We need the right-hand wall of a welded instrument housing; its outer face lies 130 mm from the centreline, and it also carries the mains switch and one edge of a removable rear panel. Measured from the front face and the base plate, the front sheet rises upright to 154 mm, leans back 12° to 327 mm, steps back to 69 mm and rises to shoulders at 373 mm that run to the rear face at 325 mm; its edges return 14 mm along the side up to the step. The rocker switch snaps into 22 x 28.5 mm (deep x high) with barbs that grip 1.5 mm, centred at 30 and 122 mm; at the rear, 118.5 mm from the centreline, the panel's M4 screws come at heights of 20, 165 and 310 mm and an M4 earth stud at 280 mm, the deck's edge lies at 110.5 mm, and a hinge bar brings in 3 N m. It is wiped with ethanol; yearly need 300.

The wall fills the outline that the front sheet leaves open, and gives the rear panel something to screw to. It is 1.5 mm DC01, the thickness that the switch's snaps grip, lasered, bent once, welded in and painted white.

Its front edge starts 14 mm back, against the front sheet's return. From the step onward it lies inside that sheet, so its top is at 371.5 mm, just under the shoulder.

At the rear the wall turns inward and ends at 110.5 mm, where it meets the deck. This flange is 19.5 mm wide and also stiffens the long rear edge. Pressed-in M4 nuts in 5.4 mm holes take the panel's screws, as the sheet is too thin for threads. On the 118.5 mm line each hole keeps 5.3 mm both to the flange's edge and to the start of the bend, so bending does not pull it oval.

The earth stud has a 4 mm hole in the same flange. Paint on its thread or under the earth wire's ring could cut the case off from earth, so the stud is pressed in before painting, and its thread and a 12 mm circle of sheet around it on the inside are masked. The stud is a bought part, so the program draws only its hole, and notes the masking beside the stud's place.

CAD program (OpenSCAD, mm):

```openscad
// Right side.

$fn = 96;

T = 1.5;
BEND = 2;
BEND_OUT = BEND + T;
WIDTH = 260;
DEPTH = 325;
CREASE = 154;
STEP = 327;
SHOULDER = 373;
SLOPE = 12;
RISER = 69;
NOTCH_W = 221;
NOSE_R = 20;
COVE_R = 4;
SLOPE_L = (STEP - CREASE) / cos(SLOPE);
LIP = 14;
LIP_L = SLOPE_L - 4.5;
ROCKER_Y = 30;
ROCKER_Z = 122;
ROCKER_CUT = [22, 28.5];
CASE_EARTH = [118.5, 280];  // M4 stud, pressed in before painting; mask its thread and a 12 mm circle of sheet inside
CLINCH_4 = 5.4;  // hole for self-clinching M4 nuts and standoffs
PANEL_SCREWS = [for (z = [20, 165, 310]) [118.5, z]];
EPS = 0.01;

// Points on an arc, from one angle to the other.
function arc(centre, r, from, to) =
    let (n = ceil($fn * abs(to - from) / 360))
    [for (i = [0 : n]) let (a = from + (to - from) * i / n) centre + r * [cos(a), sin(a)]];

// A point [y, z] at a distance up the sloping front from the crease, and a depth behind it.
function sloped(along, depth) = [
    along * sin(SLOPE) + depth * cos(SLOPE),
    CREASE + along * cos(SLOPE) - depth * sin(SLOPE)
];

// Outline of the flat side, y by z, inside the bent front and top.
module profile() {
    polygon(concat(
        [
            [LIP, 0],
            [LIP, CREASE - LIP * tan(SLOPE / 2)],
            sloped(LIP_L, LIP),
            sloped(LIP_L, T)
        ],
        arc([SLOPE_L * sin(SLOPE) + BEND_OUT * tan(45 - SLOPE / 2), STEP - BEND_OUT], BEND, 180 - SLOPE, 90),
        arc([RISER - COVE_R, STEP + COVE_R], COVE_R + T, -90, 0),
        arc([RISER + NOSE_R, SHOULDER - NOSE_R], NOSE_R - T, 180, 90),
        [
            [DEPTH - BEND_OUT, SHOULDER - T],
            [DEPTH - BEND_OUT, 0]
        ]
    ));
}

// Section of the bent flange, x by y.
module bent() {
    centre = [WIDTH / 2 - BEND_OUT, DEPTH - BEND_OUT];
    polygon(concat(
        [[NOTCH_W / 2, DEPTH]],
        arc(centre, BEND_OUT, 90, 0),
        [[WIDTH / 2, DEPTH - LIP], [WIDTH / 2 - T, DEPTH - LIP]],
        arc(centre, BEND, 0, 90),
        [[NOTCH_W / 2, DEPTH - T]]
    ));
}

// Cutters for holes in the rear flange, at places [x, z].
module holes(places, d, depth = 2 * T) {
    for (p = places)
        translate([p[0], DEPTH + EPS, p[1]])
            rotate([90, 0, 0])
                cylinder(d = d, h = depth + EPS);
}

// The right side before its cut-outs, with the flange for the rear panel.
module make_side() {
    difference() {
        union() {
            translate([WIDTH / 2 - T, 0, 0])
                rotate([90, 0, 90])
                    linear_extrude(height = T)
                        profile();
            linear_extrude(height = SHOULDER - T)
                bent();
        }
        holes(PANEL_SCREWS, CLINCH_4);
    }
}

difference() {
    make_side();
    // 31 x 25 rocker switch
    translate([WIDTH / 2 - T / 2, ROCKER_Y, ROCKER_Z])
        cube([T + 2 * EPS, ROCKER_CUT[0], ROCKER_CUT[1]], center = true);
    holes([CASE_EARTH], 4);
}
```
